An air-driven vibrator knocks on a hopper's cone to break powder bridges. The cone's wall is only 1.5 mm thick, so this part goes between it and the vibrator's threaded boss.
- Datum: the point on the cone's outside where the vibrator's axis meets it square.
- There the cone's outside radius is 87.6, measured from the hopper's axis. The wall leans 30° from that axis and widens upward.
- The boss is 22 across and is welded on at the datum.
- The vibrator strikes with 60 N along its axis. Its far end stands 85 above the boss's foot, and someone may pull there sideways with 100 N.
- Room on the cone: 35 each way from the datum.
- It is outside the hopper, doesn't touch powder, and is wiped down wet. No gap may stay open at its edges.
- 60 a year.

A sideways pull of 100 N at the vibrator's end turns the boss with 8.5 N·m. Welded straight to the cone, a 22 mm boss would load the thin wall with 8,500 / (π × 11²) = 22 N per mm of weld. A patch about 40 square, welded all round, brings that down to 8,500 / 2,133 mm² = 4 N/mm, and it spreads the knocking in the same way.

The patch is 3.04 thick, twice the cone's wall, so it passes the load outward to its edges.

A cone's curve changes with height, but rolling to a plain cylinder is simpler. I take an inside radius of 113, which matches the cone at the patch's upper edge, where it is flattest. The patch then lies on the cone along its middle line, and its lower corners stand off by less than 0.5, which the weld closes.

It is 304, cut flat and curved; food-grade 316L isn't needed outside. It is passivated after welding.

CAD program (OpenSCAD, mm):

```openscad
// Shaker doubler. The origin is on the axis of its curve, level with its lower edge, and z runs up the cone.
// The brief's datum is the middle of the hollow face: radius 113, angle -80 degrees, z = 20.

$fn = 360;

THICK = 3.04;
// spreads the vibrator's load over the cone
DOUBLER_R = 113;
DOUBLER_L = 40;
DOUBLER_ANGLE = 20;

module sector(r0, r1, a0, a1, h) {
    rotate([0, 0, a0])
        rotate_extrude(angle = a1 - a0)
            translate([r0, 0])
                square([r1 - r0, h]);
}

sector(DOUBLER_R, DOUBLER_R + THICK, -90, DOUBLER_ANGLE - 90, DOUBLER_L);
```
